In a spring-applied holding brake, this part is pushed 0.2 mm by six springs on to a friction disc, and pulled back by an electromagnet. The magnet's face is 94 mm across, with an inner pole out to 53 mm and an outer pole from 73 mm; the springs act on a 42 mm radius and give 585 N when pulled in. Three fixed posts, 7 mm thick, stand on a 42 mm radius at 30°, 150° and 270°, and must stop the part from turning under 7 N m. A retaining ring with eyes reaching 16.7 mm from the axis spins in its middle. At the top, leads cross in a space 33 mm wide that begins 38.2 mm above the axis. Magnet and fixed plate are 12.0 mm apart, and the disc takes 6.0 mm of that. 5,000 a year.

What is left between disc and magnet is 6.0 mm, of which 0.2 is travel, so the armature is 5.8 mm thick. It has to carry flux from pole to pole, so it is soft S235. Holding 585 N takes about 1.1 mWb. Through the ring over the inner pole's edge, 2π × 26.5 × 5.8 = 966 mm², that is 1.1 T, well short of saturation.

It is blanked, then ground on both faces, because flatness and thickness set the gap. The 94 mm rim matches the magnet, and the 35 mm bore clears the spinning ring by 0.8 mm.

Three notches open to the rim straddle the posts. They are milled to 7.1 mm, since their play shows as backlash: 0.1 mm at 42 mm is 8 arc minutes. Each takes about 55 N. A fourth, wide notch leaves the way for the leads.

CAD program (CadQuery, mm):

```python
"""Brake armature."""

import cadquery as cq

LEAD_IN = 0.5
HALF = 56.8                      # height to which the lead notch is cut, well past the rim
LEAD_WAY = (16.5, 38.2, 5.5)     # half width, floor and corner radius of the notch for the leads
BRAKE_D = 94
BRAKE_CIRCLE = 42
ARMATURE_T = 5.8
ARMATURE_BORE, NOTCH_PLAY = 35, 0.1
SPACER_D = 7
BRAKE_ANGLES = (30, 150, 270)


def lead_way():
    """The wide notch at the top that leaves the way for the leads."""
    half, floor, radius = LEAD_WAY
    return (
        cq.Workplane("XY")
        .box(2 * half, HALF - floor, ARMATURE_T, centered=(True, False, False))
        .edges("|Z and <Y")
        .fillet(radius)
        .translate((0, floor, 0))
    )


def spacer_notches():
    """Three notches bear on the spacers and carry the torque."""
    width = SPACER_D + NOTCH_PLAY
    return (
        cq.Workplane("XY")
        .polarArray(BRAKE_CIRCLE + SPACER_D / 2 - LEAD_IN, BRAKE_ANGLES[0], 360, len(BRAKE_ANGLES))
        .slot2D(SPACER_D + width, width)
        .extrude(ARMATURE_T)
    )


armature = (
    cq.Workplane("XY")
    .circle(BRAKE_D / 2)
    .circle(ARMATURE_BORE / 2)
    .extrude(ARMATURE_T)
    .cut(lead_way())
    .cut(spacer_notches())
)

result = armature
```
